A race crew's sign shows whole words as well as single characters, and this card carries the longest, up to 300 mm long and 185 mm high. It sits between two rails whose grooves face each other. The groove floors are 230.8 mm apart, and each groove is 10.4 mm deep and 6.6 mm wide. The row is 700 mm long and must also take a 210 mm card beside this one. The card goes in and out from the front by hand, with no more than 15 N, and nothing but the rails may hold it. Wind presses on it with about 7 N. When not in use it goes into a cloth pocket 392 mm wide and 351 mm high. It lives outdoors, and 1,000 are made a year.

I let the card be its own spring. At 240 mm tall it is 9.2 mm longer than its seat, so it bows forward by about 29 mm and presses on both floors. The bow also stiffens it against flutter. To fit it, the user bends it further until its top edge clears the upper lip.

The material is 1 mm ABS sheet, cut on a steel-rule die. As an even arc its radius is about 242 mm, so the strain is 0.5/242 = 0.2 percent. A width of 340 mm leaves a margin of 20 mm at each end of the word and fits the pocket.

The end force is π² x 2,200 x (340/12)/240² = 11 N. Passing the lip should take 14 to 16 N, so the 15 N limit may be missed by about 1 N and has to be tested. Corners are rounded by 3 mm.

The model, in OpenSCAD:

```openscad
// Long word card, bowed as it sits in the rails but laid face down: its crown lies on z = 0, its height runs along y, and +z is its back.

$fn = 96;

RAIL_PITCH = 232;
RAIL_WALL = 1.2;
CARD_H = 240;
CARD_T = 1;
CARD_R = 3;
CARD_SEAT = RAIL_PITCH - RAIL_WALL;

function seat_error(a) = abs((CARD_H / a + CARD_T) * sin(a * 180 / PI) - CARD_SEAT);
bows = [for (k = [1:9999]) k / 10000];  // radians
least_error = min([for (a = bows) seat_error(a)]);
HALF_BOW = [for (a = bows) if (seat_error(a) == least_error) a][0];  // both edges meet a floor
BOW_R = CARD_H / 2 / HALF_BOW - CARD_T / 2;  // inside
width = 340;

outer_r = BOW_R + CARD_T;
bow_angle = HALF_BOW * 180 / PI;  // degrees
eps = 0.5;

// Points from -y to +y along an arc about the bow's axis
function bow_arc(r) = [
    for (i = [0:$fn])
        let (a = bow_angle * (2 * i / $fn - 1))
            [r * sin(a), outer_r - r * cos(a)]
];

module bowed_sheet() {
    inner = bow_arc(BOW_R);
    rotate([90, 0, 90])
        linear_extrude(height = width, center = true)
            polygon(concat(bow_arc(outer_r), [for (i = [$fn:-1:0]) inner[i]]));
}

// Rounds the corner at +x, +y, square to the sheet
module corner_cutter() {
    translate([0, 0, outer_r])
        rotate([bow_angle, 0, 0])
            translate([width / 2 - CARD_R, -CARD_R, -outer_r - eps])
                linear_extrude(height = CARD_T + 2 * eps)
                    difference() {
                        square(CARD_R + eps);
                        circle(r = CARD_R);
                    }
}

difference() {
    bowed_sheet();
    for (mx = [0, 1], my = [0, 1])
        mirror([mx, 0, 0])
            mirror([0, my, 0])
                corner_cutter();
}
```
